- Stands inside the rear tower of a balance and joins four pieces: deck, tower shell, rear cover and cap.
- Datum: inner face of the tower's rear wall, the vertical seam between shell and cover, and the deck's top.
- Shell and cover are painted 1.5 mm steel sheet and meet at the seam. Each has M3 clearance holes 5.5 mm from it, at heights 67 and 233 mm.
- Deck: plastic boss for a 2.9 mm screw, 11.5 mm forward of the datum face.
- Cap: the same kind of boss, 31.5 mm forward, its end at height 244 mm.
- A circuit board's edge is 10.5 mm to one side of the seam. At one of the balance's two seams, a socket overhangs that edge by 0.4 mm.
- Load: under 5 N from the cap, plus a hand's push when a door reaches its stop.
- It carries the earth connection from a lug at the deck to the shell.
- Two per balance, 6,000 a year.

Four pieces meet here in three directions, and the joint must conduct. A bent strip does both. It is 3 mm galvanised steel, laser cut, with a leg turned forward at each end.

The thickness comes from the rear screws: 3 mm holds six turns of M3 thread, so no nuts are needed behind a closed wall. The strip is 19 mm wide and centred on the seam. That backs both sheet edges, leaves 4 mm from each thread's centre to the edge, and clears the board by 1 mm and its socket by 0.6 mm.

The lower leg is 18 mm long and the upper 38 mm, to reach their bosses, with 3.4 mm holes. The bends have an inner radius of 3 mm, one thickness. The top threads end only 3.5 mm below the bend; about 6 mm, two thicknesses, would be needed to keep bending from distorting them. So they are drilled and tapped in a jig after bending, which also holds their height to the legs. The lower leg's hole, only 3.8 mm from its bend, is drilled in the same jig. The zinc surface takes the earth lug directly. The shell's inner face must be masked from paint round its two screws, or the earth path ends at the paint.

The part in CadQuery (millimetres):

```python
"""Upright. Ties tower, rear cover, deck and cap together.

The origin lies on the seam, in the inner face of the tower's rear wall, 84 mm below the deck's top.
"""

import cadquery as cq

SIDES = (-1, 1)
M3_CLEAR = 3.4
DECK_Z = 84
SKIN = 1.5
TOWER_REAR = 363
REAR_SCREW_Z = (151, 317)
REAR_SCREW_DX = 5.5
UPRIGHT_T, UPRIGHT_W, UPRIGHT_TOP, UPRIGHT_LEGS = 3, 19, 328, (18, 38)
UPRIGHT_SCREWS, CAP_SCREWS = 350, 330

t = UPRIGHT_T
inner_r = t
outer_r = inner_r + t

# The section of a bent sheet
part = (
    cq.Workplane("YZ", origin=(-UPRIGHT_W / 2, 0, 0))
    .moveTo(-UPRIGHT_LEGS[0], DECK_Z)
    .lineTo(-outer_r, DECK_Z)
    .tangentArcPoint((outer_r, outer_r))
    .lineTo(0, UPRIGHT_TOP - outer_r)
    .tangentArcPoint((-outer_r, outer_r))
    .lineTo(-UPRIGHT_LEGS[1], UPRIGHT_TOP)
    .lineTo(-UPRIGHT_LEGS[1], UPRIGHT_TOP - t)
    .lineTo(-outer_r, UPRIGHT_TOP - t)
    .tangentArcPoint((inner_r, -inner_r))
    .lineTo(-t, DECK_Z + outer_r)
    .tangentArcPoint((-inner_r, -inner_r))
    .lineTo(-UPRIGHT_LEGS[0], DECK_Z + t)
    .close()
    .extrude(UPRIGHT_W)
)

rear_holes = (
    cq.Workplane("XZ")
    .pushPoints([(s * REAR_SCREW_DX, z) for s in SIDES for z in REAR_SCREW_Z])
    .circle(3 / 2)
    .extrude(t)
)
part = part.cut(rear_holes)

UPRIGHT_HOLES = [
    (UPRIGHT_SCREWS + SKIN - TOWER_REAR, DECK_Z),
    (CAP_SCREWS + SKIN - TOWER_REAR, UPRIGHT_TOP - t),
]
for y, z in UPRIGHT_HOLES:
    part = part.cut(cq.Workplane("XY", origin=(0, y, z)).circle(M3_CLEAR / 2).extrude(t))

result = part
```
